On each crank of a cycloidal reducer, needle cages run on eccentrics, and a ball bearing sits just beyond each end. Something has to stop the cage from wandering into the bearing. There are four such places per unit, so 1,200 pieces a year.

Zero is the eccentric's end face. The crank's journal is 10.01 mm, undercut to 9.2 mm for the first 1 mm. The bearing's inner ring starts at 2.5 mm and is 13.6 mm across; its outer ring begins at 18.9 mm diameter and does not turn with the crank. The cage, 18 mm outside, is centred 0.8 mm off the journal's axis and comes within 0.35 mm of zero.

The part turns with the crank at up to 1,200 rpm, in grease. The cage rubs on it with some 20 N. It also sets the bearing's distance from the eccentric.

The cage reaches 9 + 0.8 = 9.8 mm from the axis, so its guide face must be 19.6 mm across. A plain washer of that size, 2.5 mm thick, would rub on the bearing's standing outer ring.

I therefore step it. The face is 20 mm across and 1.5 mm thick, with 0.2 mm edge chamfers that leave 19.6 mm flat. A 13.5 mm hub, 1 mm long, touches the inner ring alone and holds the face 1 mm off the outer one.

The 10.04 mm bore slips over the journal. It runs the full 2.5 mm, so 1.3 mm of it bears between the undercut and its edge chamfer.

The cage slides on this face all the time. The washer is turned from 100Cr6, hardened to 60 HRC and ground on the faces and in the bore.

The part in CadQuery (millimetres):

```python
"""Thrust washer. Its face guides a needle cage. Its hub sits on the journal beyond the run-out, bears on the bearing's inner ring alone, and keeps the face 1 off the outer ring."""

import cadquery as cq

SLIP = 0.03  # clearance of the slip fit on the journal, added to the bore
BEARING_FIT = 0.01
EDGE = 0.5
CRANK_BEARING = (10, 22, 6)
THRUST_D, THRUST_T, THRUST_HUB_D, THRUST_HUB_L, THRUST_EDGE = 20, 2.5, 13.5, 1, 0.2  # the washer's face covers the cage's whole orbit of 19.6
CRANK_JOURNAL_D = CRANK_BEARING[0] + BEARING_FIT

THRUST_BORE, THRUST_FACE_T = CRANK_JOURNAL_D + SLIP, THRUST_T - THRUST_HUB_L

washer = (
    cq.Workplane("XY")
    .circle(THRUST_D / 2)
    .extrude(THRUST_FACE_T)
    .edges("%CIRCLE")
    .chamfer(THRUST_EDGE)
)

# hub, with a chamfer that fills the corner at its foot
washer = (
    washer.faces(">Z")
    .workplane()
    .circle(THRUST_HUB_D / 2)
    .extrude(THRUST_HUB_L)
    .edges(cq.selectors.RadiusNthSelector(0))
    .edges("<Z")
    .chamfer(EDGE)
)

# bore, chamfered at both ends
washer = (
    washer.faces(">Z")
    .workplane()
    .hole(THRUST_BORE)
    .edges(cq.selectors.RadiusNthSelector(0))
    .chamfer(THRUST_EDGE)
)

result = washer
```
